A small electric motor stands upright in a plastic cup on a toy quadcopter, and this piece holds the motor's upper end centred in it. Heights are from the ground.

- Motor can: 8.0 mm across, steel, passing right through.
- Cup bore: 9.9 mm from z = 16.4 up to the rim at z = 19.8.
- Three ribs in the cup end at z = 16.4 and form a ledge.
- Three nibs at the rim reach 0.24 mm inward. Their undersides slope from z = 19.5 at the tip down toward the wall.
- The piece goes in from above, after the motor.
- The motor pulls up with 26 gf, or 35 N in a propeller change, and twists with 1.57 mN m. The lower end of the can is held separately.
- The can reaches about 55 °C; the craft may also fall in a room at 0 °C.
- 400,000 a year.

Between can and cup there is 0.95 mm all round, and it changes as steel and plastic warm up. A hard ring would come loose or split the cup, so I use a soft one, moulded in silicone, which keeps its spring from 0 to 55 °C.

The ring is 7.8 mm inside and 10.1 mm outside, or 1.15 mm thick. Fitted, it is squeezed by 0.2 mm, which is 17%. It stands on the ribs at z = 16.4 and is 3.5 mm tall.

The lower edges are bevelled on both faces so that it starts easily into the gap. The upper shoulder slopes inward from z = 19.3, following the undersides of the nibs, so they hold it down against the motor's pull. Whether its grip on the can also stands the 35 N is to be tested.

The model, in CadQuery:

```python
"""Motor collar. A soft ring, squeezed between can and cup; it sits on the cup's ribs, under the nibs."""

import cadquery as cq

CUP_TOP = 19.8
NIB_REACH = 0.24
CUP_BORE, COLLAR_TOP = 9.9, 19.9
COLLAR_BOTTOM, COLLAR_SQUEEZE = 16.4, 0.1  # on each face, 17% in all
CAN_D = 8


def turned(points, arc=360):
    """An outline of (radius, z) revolved about z."""
    return cq.Workplane("XZ").polyline(points).close().revolve(arc, (0, 0, 0), (0, 1, 0))


bore, rim = CAN_D / 2 - COLLAR_SQUEEZE, CUP_BORE / 2 + COLLAR_SQUEEZE

result = turned([
    (bore + 0.3, COLLAR_BOTTOM),
    (rim - 0.3, COLLAR_BOTTOM),
    (rim, COLLAR_BOTTOM + 0.4),
    (rim, CUP_TOP - 0.5),
    (CUP_BORE / 2 - NIB_REACH, CUP_TOP - 0.3),
    (bore + 0.4, COLLAR_TOP),
    (bore, COLLAR_TOP),
    (bore, COLLAR_BOTTOM + 0.4),
])
```
